The rear end of a servo motor needs a part that holds the rear bearing and carries the encoder. Datum: its joint with the housing tube, z to the rear; x right and y up, seen from the rear.

The tube is 80 mm square outside and 75 mm in the bore, sealed with 1.5 mm O-ring cord. Its left and right sides are bowed to a 330 mm radius. Where x and y both pass 26 mm, its corners are cut back to 39.8 mm from the axis, to clear the heads of the motor's M6 mounting screws; this part must leave the same room. The bearing is 35 x 11 mm and lies from z = -8 to 3; a shim and wave washer behind it take 2.3 mm and push with 70 N. It must slide as the shaft grows. A 12 mm shaft passes through. Four M4 tie screws at (22, 35.5) and every 90° clamp the joint from behind. The encoder's spring plate lies at z = 10, with two M3 screws on a 48 mm circle at 45° and 225°. Its cover, 48 mm square inside, seats at z = 8 with M3 screws at (-22, 35.5) and every 90°. A square gasket, 48.4 mm inside and 54.8 mm outside, seals it on this part's rear face. Five fins, 3.4 mm thick at 6.6 mm pitch, stand out from the cover's left and right sides. A connector fills radii 22 to 33 at the top, up to z = -5.8. Its plug runs on out through a window in the tube, whose rear edge is at z = -5.7.

The bearing load is 150 N, at 100 °C. Yearly need: 50,000.

A380 is die cast, and the bearing seat, spigot and joint face are turned in one chucking, so the bearing runs true to the tube.

The seat is 35.02 mm, a slip fit, because this bearing has to move along it. Its floor lies at z = 5.3, which leaves 2.3 mm for shim and washer. The hub is 41 mm across at its mouth and passes inside the connector; the room round it is cored out to a 3.5 mm web, enough for 150 N.

The spigot is 74.96 mm and 5 mm long, with a groove that squeezes the cord by 23%.

On the rear face a ring of 47.5 mm centres the cover in its 48 mm opening. Two pads rise with it to z = 10, so the spring plate stands 2 mm clear of the face. The shaft hole is 15 mm, with 1.5 mm of air all round. Two sides are scalloped toward the rear.

The model, in build123d:

```python
"""Rear shield. Rear bearing housing and encoder carrier; z = 0 bears on the frame."""

from math import cos, radians, sin, sqrt, tan
from build123d import *

SQUARE = 80
SIDE_R = 330
CHANNEL, CHANNEL_R = 26, 39.8  # corner channels clear the heads of M6 mounting screws
REAR_SHIELD_AT = 103
COVER_AT = 111
BODY_SCREW = (22, 35.5)
BODY_SCREW_HOLE = 4.3
CAST_DRAFT = 1.5
CORE_DRAFT = 3
ROOT_R = 0.5
SCALLOP_DEPTH, SCALLOP_SLOPE = 2.2, 20  # the rear shield's sides fall away toward the fins
LEAD_IN = 0.5
REAR_BEARING, REAR_BEARING_AT = (15, 35, 11), 95  # 6202
REAR_HUB_D = 41
REAR_WEB_T = 3.5
REAR_SEAT_D, REAR_SHAFT_HOLE = 35.02, 15
SPIGOT_L, SPIGOT_WALL, SPIGOT_PLAY = 5, 2.8, 0.04
O_GROOVE_W = 2
O_GROOVE_DEPTH = 1.15
O_GROOVE_FROM = 1.4
SHIM_T = 0.3
WAVE_GAP = 2
REAR_FLOOR_AT = REAR_BEARING_AT + REAR_BEARING[2] + SHIM_T + WAVE_GAP
FRAME_BORE = 75
FLEXURE_AT = 113
EAR_CIRCLE = 48
EAR_W = 8
FLEXURE_ANGLE = 45
COVER_PILOT_D, COVER_PILOT_ID = 47.5, 42
COVER_SCREW = (-BODY_SCREW[0], BODY_SCREW[1])  # the body screws' pinwheel, mirrored
FINS = 5
FIN_PITCH = 6.6
FIN_T = 3.4


def outline(plane, *corners):
    """A face on that plane from corners (u, v) or (u, v, radius)."""
    with BuildSketch() as face:
        Polygon(*[c[:2] for c in corners], align=None)
        for u, v, radius in (c for c in corners if len(c) == 3):
            fillet(face.vertices().sort_by_distance((u, v, 0))[0], radius)
    return plane * face.sketch


def half_section(*corners):
    """A face from corners (radius, z), to be revolved about Z."""
    return outline(Plane.XZ, *corners)


def polar(radius, angle):
    return radius * cos(radians(angle)), radius * sin(radians(angle))


def lean(height, angle):
    return height * tan(radians(angle))


def drafted(sketch, height, angle):
    """An extrusion along Z whose sides lean in by that angle as they leave the sketch."""
    with BuildPart() as body:
        extrude(sketch, height, dir=(0, 0, 1))
        sides = [f for f in body.faces() if abs(f.normal_at().Z) < 0.01]
        draft(sides, Plane(sketch.center(), z_dir=(0, 0, height)), angle)
    return body.part


def pinwheel(point):
    x, y = point
    return [(x, y), (-y, x), (-x, -y), (y, -x)]


EAR_SCREWS = [polar(EAR_CIRCLE / 2, FLEXURE_ANGLE + a) for a in (0, 180)]


def bowed_square():
    half = SQUARE / 2
    corner = half - SIDE_R + sqrt(SIDE_R ** 2 - half ** 2)
    with BuildSketch() as face:
        with BuildLine():
            ThreePointArc((corner, -half), (half, 0), (corner, half))
            Line((corner, half), (-corner, half))
            ThreePointArc((-corner, half), (-half, 0), (-corner, -half))
            Line((-corner, -half), (corner, -half))
        make_face()
    return face.sketch


def body_section():
    """The outline of frame and shields, with its four corner channels."""
    with BuildSketch() as face:
        add(bowed_square())
        with PolarLocations(0, 4):
            with Locations((CHANNEL, CHANNEL)):
                Rectangle(CHANNEL, CHANNEL, align=Align.MIN, mode=Mode.SUBTRACT)
        Circle(CHANNEL_R)
        fillet(face.vertices(), 1)
    return face.sketch


def spigot_corners(bore):
    """Outside of a shield's spigot from its root to its end: O-ring groove and lead-in."""
    r, groove = (bore - SPIGOT_PLAY) / 2, bore / 2 - O_GROOVE_DEPTH
    return [(r, 0), (r, O_GROOVE_FROM), (groove, O_GROOVE_FROM), (groove, O_GROOVE_FROM + O_GROOVE_W),
            (r, O_GROOVE_FROM + O_GROOVE_W), (r, SPIGOT_L - LEAD_IN), (r - LEAD_IN, SPIGOT_L)]


thick, rim, seat = COVER_AT - REAR_SHIELD_AT, FRAME_BORE / 2 - SPIGOT_WALL, REAR_SEAT_D / 2
web, mouth, floor = thick - REAR_WEB_T, REAR_BEARING_AT - REAR_SHIELD_AT, REAR_FLOOR_AT - REAR_SHIELD_AT
with BuildPart() as shield:
    add(drafted(body_section(), thick, CAST_DRAFT))
    revolve(half_section((0, 0), *[(r, -z) for r, z in spigot_corners(FRAME_BORE)], (0, -SPIGOT_L)))
    revolve(half_section((0, -SPIGOT_L), (rim, -SPIGOT_L), (rim - lean(web + SPIGOT_L, CORE_DRAFT), web, 1.5), (0, web)), mode=Mode.SUBTRACT)
    # bearing hub
    root = REAR_HUB_D / 2 + lean(web - mouth, 2)
    revolve(half_section((0, mouth), (REAR_HUB_D / 2, mouth), (root, web, 1.5), (root + 3, web), (root + 3, web + 1), (0, web + 1)))
    revolve(half_section((0, mouth), (seat + LEAD_IN, mouth), (seat, mouth + LEAD_IN), (seat, floor), (REAR_SHAFT_HOLE / 2, floor),
                         (REAR_SHAFT_HOLE / 2, thick), (0, thick)), mode=Mode.SUBTRACT)
    # pilot ring for the encoder cover, with two pads for the flexure
    top = FLEXURE_AT - REAR_SHIELD_AT
    revolve(half_section((COVER_PILOT_ID / 2, thick), (COVER_PILOT_D / 2, thick), (COVER_PILOT_D / 2 - 0.2, top), (COVER_PILOT_ID / 2 + 0.2, top)))
    with Locations(*[(x, y, (thick + top) / 2) for x, y in EAR_SCREWS]):
        Cone(EAR_W / 2 + 0.2, EAR_W / 2, top - thick)
    fillet([e for e in shield.edges().filter_by_position(Axis.Z, thick - 0.1, thick + 0.1) if REAR_SHAFT_HOLE < (e @ 0.5).length < CHANNEL_R - 5], ROOT_R)
    # scallops in front of the fins
    with BuildSketch(Plane.XY.offset(thick)):
        with PolarLocations(SQUARE / 2 - SCALLOP_DEPTH + thick, 2):
            RectangleRounded(2 * thick, FINS * FIN_PITCH + FIN_T, 4)
    extrude(amount=-thick, taper=SCALLOP_SLOPE, mode=Mode.SUBTRACT)
    with Locations(*pinwheel(BODY_SCREW)):
        Hole(BODY_SCREW_HOLE / 2)
    with Locations(*pinwheel(COVER_SCREW), *EAR_SCREWS):
        Hole(3 / 2)  # M3

result = shield.part
```
